- The part closes the cable opening in the steel floor of an outdoor 450 kVA generator set. The installer brings the site's cables up through it.
- Cables: eight single cores of 185 mm², two for each phase and two for neutral, one earth, and two thin cables: the site's 230 V, 10 A supply and the start signal from its transfer switch. At 650 A a phase, each phase core carries 325 A at 50 Hz.
- Which cable glands the site uses isn't known beforehand.
- Opening, measured from its centre: 290 × 160 mm, corners rounded to 10 mm.
- The floor round it is 2 mm thick and has four M6 threads, on a rectangle of 316 × 186 mm.
- Towards the fuel tank, an upstand of the floor begins 176 mm from the centre, along the long side.
- Damp air, -15 to 40 °C.
- 150 a year.

Each core carries alternating current. A steel plate with a hole for each core would close a magnetic ring round it and heat up. This plate is therefore aluminium. The steel floor surrounds only the whole group, whose currents cancel.

The plate leaves the shop without cable holes, because the installer drills it for the glands he has. The full 290 × 160 mm of the opening stays usable: two rows of five would give each gland 58 × 80 mm, and nine are needed for the single cores and the earth. The tenth place has room for the two thin cables' M20 glands, side by side along its 80 mm.

It is a flat laser-cut blank of 342 × 212 × 3 mm, with no bends and no coating. It laps the floor by 26 mm all round. The four 6.6 mm screw holes lie in the middle of that lap, 13 mm from the plate's edge and 13 mm from the opening. On the tank's side the plate ends 171 mm from the centre, 5 mm short of the upstand.

The part in CadQuery (millimetres):

```python
"""Floor gland plate."""

import cadquery as cq

CLEAR = {4: 4.5, 5: 5.5, 6: 6.6, 8: 9, 10: 11, 12: 13.5, 16: 18}  # clearance hole for each thread
FLOOR_GLAND = (290, 160)
GLAND_PLATE_T = 3
GLAND_LAP = 26

size = FLOOR_GLAND

result = (
    cq.Workplane("XY")
    .rect(size[0] + 2 * GLAND_LAP, size[1] + 2 * GLAND_LAP)
    .extrude(GLAND_PLATE_T)
    .edges("|Z")
    .fillet(5)
    .faces(">Z")
    .workplane(origin=(0, 0, GLAND_PLATE_T))
    .rect(size[0] + GLAND_LAP, size[1] + GLAND_LAP, forConstruction=True)
    .vertices()
    .hole(CLEAR[6])
)
```
